- Turns the front half of a robot's forearm, ±140 degrees, and helps to carry it.
- Datum: output face of the reducer that drives it.
- Reducer output: 62 mm across; eight M4 on a 46 mm circle; a 4 mm dowel on the same circle. It stands 4 mm out of its 74 mm case. The reducer's hollow input shaft, 26 mm across, spins inside it and stands 1 mm out of its face.
- Ball bearing, 60 x 78 x 10, from 224 to 234 mm; behind it a lip seal for a 60 mm shaft, to 242.
- Forearm: face at 248 mm, with a 60 mm seat 4 mm deep; eight M6 on a 46 mm circle, in line with the M4; a 4 mm dowel.
- Four 5 mm leads twist through the middle. A 19 mm plastic sleeve from the reducer ends inside, 20 mm from the datum.
- It goes in from the reducer's end, through a 74 mm bore.
- Load: 74 N m peak torque, 60 N m bending at the bearing.
- 300 a year.

All its seats share one axis, so the shaft is turned from C45, 255 mm long, and phosphated.

- The rear flange is 68 mm across. It wraps the 62 mm output by 3 mm to centre on it, and still passes the 74 mm bore. A slot takes the dowel, and a recess of 28 mm, 2 mm deep, clears the spinning input shaft by 1 mm.
- The waist is 36 mm, which leaves 1.5 mm beside the M4 heads. With a 22 mm bore its section modulus is 3940 mm³, so 60 N m bends it at 15 MPa.
- A 64 mm collar stops the bearing. The 60 mm seat runs on under the seal and into the forearm, which it centres.
- The M6 holes are drilled right through the front end, so a long key reaches the M4 screws behind.
- The sleeve is pressed into a 19 mm seat against a 17 mm neck, and an M4 set screw holds it. Beyond that the leads twist freely.

The model, in OpenSCAD:

```openscad
// J4 shaft.

$fn = 96;

FIT = 0.03;  // play of a spigot in its H7 seat
LEAD_IN = 0.5;
M4_CLEAR = 4.5;  // ISO 273 medium
M6_PITCH = 1;  // ISO metric coarse
DOWEL_FLOAT = 0.5;  // how far an output's dowel may lie in or out along its slot in the link
BULKHEAD_X = [-12, -2];
J4_BEARING = [60, 78, 10];
J4_BEARING_X = -247;
J4_SHAFT_END = -265;
J4_FT = 8;
J4_OUTZ = 19;
J4_SHAFT = 26;
J4_OUTD = 62;
J4_OPCD = 46;
SLEEVE_D = 19;
SLEEVE_SEAT = 20;
J4_DOWEL = [4, 10];

J4_OUTPUT_X = BULKHEAD_X[1] + J4_FT - J4_OUTZ;
J4_LENGTH = J4_OUTPUT_X - J4_SHAFT_END;
J4_SHOULDER = J4_OUTPUT_X - J4_BEARING_X - J4_BEARING[2];
J4_FLANGE = [68, 9];
J4_WAIST = 36;
J4_PILOT = 3;
J4_WAY = 22;  // the leads twist freely in its way; the neck stops the sleeve
J4_NECK = [17, 26];
BEVEL = 1;
COLLAR_R = 32;
COLLAR_T = 5;
DOWEL_DEPTH = J4_DOWEL[1] / 2 + 0.3;
eps = 0.01;

// (radius, z)
J4_SHAFT_OUTSIDE = [
    [J4_FLANGE[0] / 2 - BEVEL, -J4_PILOT],
    [J4_FLANGE[0] / 2, BEVEL - J4_PILOT],
    [J4_FLANGE[0] / 2, J4_FLANGE[1]],
    [J4_WAIST / 2, J4_FLANGE[1]],
    [J4_WAIST / 2, J4_SHOULDER - COLLAR_T],
    [COLLAR_R, J4_SHOULDER - COLLAR_T],
    [COLLAR_R, J4_SHOULDER],
    [J4_BEARING[0] / 2, J4_SHOULDER],
    [J4_BEARING[0] / 2, J4_LENGTH - BEVEL],
    [J4_BEARING[0] / 2 - BEVEL, J4_LENGTH],
    [J4_WAY / 2, J4_LENGTH]
];
J4_SHAFT_INSIDE = [
    [J4_WAY / 2, J4_NECK[1] + 1],
    [J4_NECK[0] / 2, J4_NECK[1]],
    [J4_NECK[0] / 2, SLEEVE_SEAT],
    [SLEEVE_D / 2, SLEEVE_SEAT],
    [SLEEVE_D / 2, 2],
    [J4_SHAFT / 2 + 1, 2],
    [J4_SHAFT / 2 + 1, 0],
    [J4_OUTD / 2 + FIT / 2, 0],
    [J4_OUTD / 2 + FIT / 2, LEAD_IN - J4_PILOT],
    [J4_OUTD / 2 + LEAD_IN, -J4_PILOT]
];

module ring(pcd, count, start = 0) {
    for (k = [0 : count - 1])
        rotate([0, 0, start + 360 * k / count])
            translate([pcd / 2, 0, 0])
                children();
}

module reducer_holes() {
    ring(J4_OPCD, 8, 22.5)
        translate([0, 0, -eps])
            cylinder(d = M4_CLEAR, h = J4_FLANGE[1] + 1 + eps);
}

module dowel_hole() {
    translate([-J4_OPCD / 2, 0, J4_LENGTH - DOWEL_DEPTH])
        cylinder(d = J4_DOWEL[0], h = DOWEL_DEPTH + 1);
}

module sleeve_thread() {
    translate([SLEEVE_D / 2 - 1, 0, SLEEVE_SEAT - 4])
        rotate([0, 90, 0])
            cylinder(d = 4, h = (J4_WAIST - SLEEVE_D) / 2 + 2);
}

// a hex key reaches the reducer's screws through these
module fork_threads(size = 6, depth = 16) {
    ring(J4_OPCD, 8, 22.5) {
        translate([0, 0, J4_LENGTH - depth])
            cylinder(d = size, h = depth + 1);
        translate([0, 0, J4_SHOULDER - COLLAR_T - eps])
            cylinder(d = size - M6_PITCH, h = J4_LENGTH - J4_SHOULDER + COLLAR_T + eps);
    }
}

// A radial slot, H7 across: the spigot alone centres a reducer's output, and the dowel only clocks it.
module dowel_slot() {
    translate([-J4_OPCD / 2, 0, -eps])
        linear_extrude(DOWEL_DEPTH + eps)
            hull()
                for (x = [-DOWEL_FLOAT, DOWEL_FLOAT])
                    translate([x, 0])
                        circle(d = J4_DOWEL[0]);
}

difference() {
    rotate_extrude($fn = 192)
        polygon(concat(J4_SHAFT_OUTSIDE, J4_SHAFT_INSIDE));
    reducer_holes();
    dowel_hole();
    sleeve_thread();
    fork_threads();
    dowel_slot();
}
```
